A waste bottle must always stand in the same place, and its drips must be caught. The bottle is 88 (x) × 126 (y), 97 high to its shoulder, with edges rounded 8, and weighs 11 N full.

Datum: x from the instrument's rear, y toward the door, z from the bench, all in millimetres. Two sensors look at the bottle from faces at y 38.5; their lowest edge is z 67. The bottle's side belongs 3 from them, and may come no nearer than 1 nor stand farther off than 5. Its middle is x 72.

The floor pan's top is z 8; it is 2 thick and stands 6 above the bench. It has two holes, 25.5 across, at x 72, y 69.5 and 139.5. The bulkhead is at y 30.5 and the closed door at y 179.5.

The bottle is lifted out daily while your part stays behind, yet it must come out for washing without tools. Contents: salt solution, dye, disinfectant. 400 a year.

What decides the shape is the place of the bottle, so this is a close-fitting nest as well as a tray. HDPE stands the liquids, and vacuum forming needs only a cheap tool at 400 a year.

The tray is 97 × 135 at the rim and 46 high, with its rim at z 54, below the sensors. Its sides lean 3° to leave the tool. Inside, where the bottle's rounded base reaches its full width, it has 1.2 of play all round, and the lean guides it in from above.

Two hollow spigots under the floor, 24 across and 5 deep, drop into the pan's holes with 0.75 of play. Together the bottle can shift 1.95 either way, just within the 2 allowed. Two spigots also stop the tray from turning, and it lifts out by hand. Their ends stay 3 above the bench.

Walls are 1.4 thick. Round the bottle there is room for roughly 45 mL: enough for drips, not for a burst bottle.

The model, in OpenSCAD:

```openscad
// Spill tray. A nest that holds the waste bottle 3 from its sensors, within 2. It stays in the bay when the bottle is emptied.
// The origin is the middle of the floor's underside, which lies at x 72, y 104.5, z 8 in the instrument.

$fn = 96;

TRAY_T = 1.4;
TRAY_DRAFT = 3;
TRAY_CORNER = 12;
TRAY_EDGE = 4;
SPILL_TRAY = [97, 135, 46];
SPIGOT_D = 24;
SPIGOT_H = 5;
SPIGOT_EDGE = 2.5;
SPIGOT_PITCH = 70;
eps = 0.1;

function unit(v) = v / norm(v);

// The points of an arc of radius r that rounds corner p between its neighbours a and b.
function rounded(a, p, b, r) =
    let (
        u = unit(a - p),
        v = unit(b - p),
        half = acos(u * v) / 2,
        centre = p + unit(u + v) * r / sin(half),
        from = p + u * r / tan(half) - centre,
        start = atan2(from.y, from.x),
        sweep = -sign(cross(u, v)) * (180 - 2 * half),
        steps = $fn / 4
    )
    [for (i = [0 : steps])
        centre + r * [cos(start + sweep * i / steps), sin(start + sweep * i / steps)]];

// A face from its corners [u, v] or [u, v, radius].
module outline(corners) {
    n = len(corners);
    xy = [for (c = corners) [c.x, c.y]];
    polygon([for (i = [0 : n - 1])
        each len(corners[i]) > 2
            ? rounded(xy[(i + n - 1) % n], xy[i], xy[(i + 1) % n], corners[i][2])
            : [xy[i]]]);
}

// A formed tray as one solid, standing on z 0; with a wall, the room inside it. Its sides may run on above the rim.
module tray_body(size, wall = 0, more = 0) {
    inset = wall + (size.z - wall) * tan(TRAY_DRAFT);
    height = size.z + more - wall;
    r = TRAY_CORNER - inset;
    hull()
        for (x = [-1, 1], y = [-1, 1])
            translate([x * (size.x / 2 - TRAY_CORNER), y * (size.y / 2 - TRAY_CORNER), 0])
                rotate_extrude()
                    outline([
                        [0, 0],
                        [r, 0, TRAY_EDGE - wall],
                        [r + height * tan(TRAY_DRAFT), height],
                        [0, height]
                    ]);
}

module spigot(wall = 0) {
    r = SPIGOT_D / 2 - wall;
    lean = SPIGOT_H * tan(TRAY_DRAFT);
    rotate_extrude()
        outline([
            [0, -SPIGOT_H],
            [r - lean, -SPIGOT_H, SPIGOT_EDGE - wall],
            [r, 0, 0.5 + wall],
            [r + 3, 0],
            [r + 3, 1],
            [0, 1]
        ]);
}

// The spill tray's body, with the two spigots under its floor.
module spill_body(wall = 0, more = 0) {
    translate([0, 0, wall]) {
        tray_body(SPILL_TRAY, wall, more);
        for (side = [-1, 1])
            translate([0, side * SPIGOT_PITCH / 2, 0])
                spigot(wall);
    }
}

difference() {
    spill_body();
    spill_body(TRAY_T, eps);
}
```
